- Encloses a rotary valve disc, backs up its spring and carries its motor.
- Datum: the port ring's flat face, z outward along the axis.
- Inside, in order: disc 94 x 10, driver 94 x 10 with a 34.8 hub reaching z = 56, spring 45 in diameter and 30 long when pressing with 450 N, thrust race 35 x 52 x 12.
- Gear motor outside: boss 22 x 2, four M3 threads on radius 14, 3 N m.
- The port ring has four M5 threads on radius 54, at 45° to the axes. M5 x 80 screws also clamp a 2.66 mm bracket on the motor end.
- An M8 x 1 proximity switch looks radially at the driver's rim at z = 15, 7.5° from the x axis.
- A band heater outside keeps wax in the valve molten, up to 70 °C.
- 400 a year.

The stack sets the depth: 10 + 10 + 30 + 12 puts the race's seat at z = 62. With a 6 mm end wall behind it the housing is 68 long, which leaves the M5 x 80 screws about 9 mm of thread in the ring.

It is a cup turned from 6061-T6, which carries the band heater's warmth to the valve. The 96 bore, the 52.2 seat for the race and the 22.1 hole for the motor's boss are cut in one chucking, so spring, disc and motor share an axis. The bore leaves the disc 1 mm all round, so it can lie flat on the ring's face without touching the wall.

The wall is 12 thick because the 5.5 mm screw holes run lengthwise through it, with 3.25 mm left on each side. The same wall holds the switch's thread. The M3 heads sit inside the race's bore, 3 mm clear of the hub.

The part in OpenSCAD (millimetres):

```openscad
// Selector housing.

$fn = 96;

PORTS = 24;
ROTOR_T = 10;
DRIVER_T = 10;
THRUST = [35, 52, 12];
CUP_D = 120;
CUP_BORE = 96;
CUP_L = 68;
CUP_END = 8;
CUP_SCREW_R = 54;
GEAR_BOSS = 22;
GEAR_HOLES = 14;
STEP = 360 / PORTS;
QUARTERS = [45, 135, 225, 315];
EPS = 0.1;

CUP = [
    [CUP_BORE, 0],
    [CUP_D, 0],
    [CUP_D, CUP_L],
    [GEAR_BOSS + 0.1, CUP_L],
    [GEAR_BOSS + 0.1, CUP_L - CUP_END + 2],
    [THRUST[1] + 0.2, CUP_L - CUP_END + 2],
    [THRUST[1] + 0.2, CUP_L - CUP_END],
    [CUP_BORE, CUP_L - CUP_END]
];

module ring(r, z, angles) {
    for (a = angles)
        rotate([0, 0, a]) translate([r, 0, z]) children();
}

// A hole going down from the origin.
module hole(d, depth = 30) {
    translate([0, 0, -depth]) cylinder(d = d, h = depth + EPS);
}

// A round piece from its outline, as diameter and z.
module turned(profile) {
    rotate_extrude($fn = 192)
        polygon([for (p = profile) [p[0] / 2, p[1]]]);
}

module cup() {
    difference() {
        turned(CUP);

        // cup screws
        ring(CUP_SCREW_R, CUP_L, QUARTERS)
            hole(5.5, 2 * CUP_L);

        // gear screws, up through the end
        ring(GEAR_HOLES, CUP_L - CUP_END + 2, QUARTERS)
            rotate([180, 0, 0]) hole(3.4);

        // proximity switch, in through the wall
        ring(CUP_D / 2, ROTOR_T + DRIVER_T / 2, [STEP / 2])
            rotate([0, 90, 0]) hole(8, 14);
    }
}

cup();
```
